- Keeps a thermocouple wire electrically apart from an earthed metal sleeve, and forms part of the vacuum wall.
- Datum: a step inside the sleeve, on which the insulator seats.
- Toward the vacuum, the sleeve's 5.7 mm bore runs 2 mm to its end. Toward the air, its bore is 5.2 mm for 5.8 mm, then 4.8 mm for the last 0.8 mm.
- Wire: 1.3 mm, straight through. On the air side a live blade begins 10.8 mm from the datum.
- A metal cup at the wire's potential closes the vacuum end: 3.4 mm bore, 2 mm deep.
- Both joints must be vacuum-tight. At least 1.5 mm of bare surface is needed between live and earthed metal, for 500 V.
- 20 N along the axis; 450 °C bakes.
- 2,000 a year.

Alumina insulates, holds vacuum, survives the bake and can be metallised for brazing. The piece is pressed, fired and then ground where it is brazed, because firing scatter is too wide for a braze gap.

A 5.56 mm barrel, 4 mm long, has its shoulder on the sleeve's step. Half of it is brazed in the sleeve and 2 mm stays bare. The 3.26 mm neck is 2.5 mm long, so 0.5 mm shows beyond the cup; it is metallised, and so live. With the 1.15 mm step between neck and barrel, the bare surface path is 3.15 mm. Both ground seats leave 0.07 mm a side for metallising and filler.

The 4.5 mm stem reaches 9.3 mm past the shoulder: 2.7 mm out of the sleeve, yet 1.5 mm short of the blade. The 1.5 mm bore clears the wire by 0.1 mm a side and opens to the air.

Under 20 N the sleeve joint sees only 20 / (π × 5.56 × 2) = 0.6 MPa of shear.

CAD program (build123d, mm):

```python
"""Insulator. Metallised on the neck and on the barrel's seated half; stock is what the grinder takes off a side.

z = 0 is the neck's end, in the cup, and z runs toward the air; the shoulder that seats on the sleeve's step is at z = 6.5.
"""

from build123d import *

CERAMIC_PLAY = 0.14
TUBE_END = 21
PLATE_T = 1.8
FREE_L = 4
BAND_BORE = 5.7
INSULATOR_D, INSULATOR_END, INSULATOR_BORE, INSULATOR_CHAMFER = 4.5, 24.5, 1.5, 0.2
BARREL_L, NECK_L = 4, 2.5
CUP_BORE = 3.4
BARREL_D, NECK_D = BAND_BORE - CERAMIC_PLAY, CUP_BORE - CERAMIC_PLAY
NECK_END = TUBE_END - PLATE_T - FREE_L - BARREL_L - NECK_L
ON_BASE = (Align.CENTER, Align.CENTER, Align.MIN)
stock = 0

with BuildPart() as insulator:
    Cylinder(NECK_D / 2 + stock, NECK_L, align=ON_BASE)
    with Locations((0, 0, NECK_L)):
        Cylinder(BARREL_D / 2 + stock, BARREL_L, align=ON_BASE)
        Cylinder(INSULATOR_D / 2, INSULATOR_END - NECK_END - NECK_L, align=ON_BASE)
    rims = insulator.edges().filter_by(GeomType.CIRCLE).sort_by(Axis.Z)
    chamfer([rims[0], rims[-1]], INSULATOR_CHAMFER + stock)
    Hole(INSULATOR_BORE / 2)

result = insulator.part
```
